A bellows pump for wafer chemicals has two check valves, and one design of closing piece must serve both: 1200 a year. It sits in hydrofluoric acid, sulphuric acid, peroxide and ammonia at 10 to 100 °C, where no metal or rubber is allowed.

Measure from the seat's rim. The seat is a 90° cone in PTFE, from a 15 mm throat to a 17 mm rim. Behind it is a 28 mm bore, closed 48 mm from the rim by a face that ends the lift. A plastic coil spring, 22 mm outside and 18 mm inside, stands on that face and is 33 mm long with the valve shut.

In the suction valve, liquid leaves through a 15 mm hole in the middle of that face. In the discharge valve it leaves sideways, through a 16 mm passage centred 34 mm from the rim. The open valve should pass nearly as much as the throat. Shut, it holds back 0.5 MPa, about 113 times a minute.

PFA stands all four chemicals and, unlike PTFE, can be injection moulded, which suits 1200 a year of a ribbed shape.

The nose is a 90° cone from 12 to 20 mm, so it covers the whole seat. At 0.5 MPa it presses with 0.5 × π/4 × 17² = 113 N, or 2.3 MPa on the seat's 50 mm². It is hollow, with walls of about 3 mm, so that it cools evenly.

Four ribs guide it, 27.6 mm across in the 28 mm bore. Liquid passes between them, so it can leave by the middle or by the side. The ribs end 43 mm from the rim and stop the lift at 5 mm. That opens π × 15 × 5 × sin 45° = 167 mm², against 177 mm² in the throat.

A ledge in the ribs at 15 mm carries the spring. Below it the gaps are 11 mm high and let liquid into the middle.

The ribs have 0.6° of draft and narrow from 4 to 3.2 mm, so they leave the mould freely.

The part in build123d (millimetres):

```python
"""Poppet. A 90 degree cone with four guide ribs, which seat the spring and end the lift; z = 0 is the seat's rim."""

from math import radians, tan
from build123d import *

ROOM = 0.4
DRAFT = 0.6  # degrees
TAPER = 2 * tan(radians(DRAFT))  # loss of diameter over a millimetre of a moulding
PASSAGE = 16
SEAT_D = 17
LIFT = 5
CASE_BORE = 28
CASE_DEPTH = 48
POPPET_D, POPPET_TIP_D, POPPET_T, POPPET_WALL, RIB_W = 20, 12, 4, 3, 4
SPRING_D = 22
SPRING_SEAT = 15
POPPET_L = CASE_DEPTH - LIFT


def section(*points):
    """Half section of a round piece, from (diameter, z) points."""
    with BuildSketch(Plane.XZ) as half:
        Polygon(*[(d / 2, z) for d, z in points], align=None)
    return half.sketch


guide, pocket, hollow = CASE_BORE - ROOM, SPRING_D + ROOM, POPPET_D - 2 * POPPET_WALL
tip, rim = (POPPET_TIP_D - SEAT_D) / 2, (POPPET_D - SEAT_D) / 2
with BuildPart() as p:
    revolve(section((0, tip), (POPPET_TIP_D, tip), (POPPET_D, rim), (POPPET_D, POPPET_T), (guide, POPPET_T),
                    (guide - TAPER * (POPPET_L - POPPET_T), POPPET_L), (pocket + TAPER * (POPPET_L - SPRING_SEAT), POPPET_L),
                    (pocket, SPRING_SEAT), (PASSAGE, SPRING_SEAT), (hollow, POPPET_T),
                    (POPPET_TIP_D - POPPET_WALL, tip + POPPET_WALL), (0, tip + POPPET_WALL)), Axis.Z)
    with BuildSketch(Plane.XY.offset(POPPET_T)), GridLocations(guide + RIB_W, guide + RIB_W, 2, 2):
        Rectangle(guide, guide)
    extrude(amount=POPPET_L, taper=-DRAFT, mode=Mode.SUBTRACT)

result = p.part
```
